- Purpose: the window of a red lamp in a drone's front motor pod, which shows the pilot where the nose is.
- Datum: pod underside, z = 0 upward, at the centre of the pod's rounded front (outside radius 8.5 mm, wall 1.1 mm, 1° draft).
- Window in that wall: 7.5 mm wide at z = 0, sides leaning in by 3.5° each, top at z = 6.2.
- A lid closes the pod from below, up to z = 1.2.
- The lamp's circuit board ends 5.4 mm ahead of the datum.
- The lens goes in from below, before the lid.
- No load but handling; outdoors in dry weather.
- Two a drone, 1,000,000 a year.

Milky white polycarbonate spreads the light of the red lamp behind it, and it takes knocks at the front of the pod. I mould it as a curved wall piece 5 mm high that fills the window from the lid to its top.

The sides follow the window's 3.5° lean with 0.03 mm of room each. The lens therefore goes in freely from below until its top meets the window's, 0.5 mm before the sides would jam. It is glued there, and the lid then keeps it from dropping out. Its outer face has a radius of 8.9 mm and stands 0.4 mm proud of the pod. The wall is about 1.5 mm thick, more than the pod's 1.1.

A gate mark on the outside would show whenever the lamp is lit. I put the gate on a small tab at the lower inside edge, 1.8 mm wide and 1.2 mm high. It projects 1 mm into the pod and stops short of the board.

The model, in OpenSCAD:

```openscad
// Arm lens. x points forward from the motor's axis, which lies 7 mm behind the centre of the pod's rounded front; z = 0 is the pod's underside.

$fn = 192;

SHUT_OFF = 3.5;  // lean of the edges along which a mould shuts steel on steel
ARM_WALL = 1.1;
POD_CAP = 1.2;
LAMP_X = 7;
LAMP_R = 8.5;
LAMP_HALF = 3.75;
LAMP_TOP = 6.2;
DRAFT = 1;
eps = 0.01;

// A box from z0 up to z1 whose four sides lean inwards by the taper.
module pad(u0, u1, v0, v1, z0, z1, taper) {
    size = [u1 - u0, v1 - v0];
    inset = 2 * (z1 - z0) * tan(taper);
    translate([(u0 + u1) / 2, (v0 + v1) / 2, z0])
        linear_extrude(z1 - z0, scale = [1 - inset / size[0], 1 - inset / size[1]])
            square(size, center = true);
}

module lamp_notch(by = 0) {
    pad(12, 18, by - LAMP_HALF, LAMP_HALF - by, 0, LAMP_TOP, SHUT_OFF);
}

// The lens's outer face, narrowing upwards.
module outside() {
    r = LAMP_R + 0.4;
    h = LAMP_TOP - POD_CAP;
    translate([LAMP_X, 0, POD_CAP])
        cylinder(h = h, r1 = r, r2 = r - h * tan(DRAFT));
}

// The hollow behind the lens, narrowing downwards.
module inside() {
    r = LAMP_R - ARM_WALL;
    translate([LAMP_X, 0, 0])
        cylinder(h = LAMP_TOP + eps, r1 = r - LAMP_TOP * tan(DRAFT), r2 = r + eps * tan(DRAFT));
}

module arm_lens() {
    difference() {
        intersection() {
            lamp_notch(0.03);
            outside();
        }
        inside();
    }
    pad(LAMP_X + LAMP_R - 2 * ARM_WALL, LAMP_X + LAMP_R, -0.9, 0.9, POD_CAP, POD_CAP + 1.2, DRAFT);  // gate tab
}

arm_lens();
```
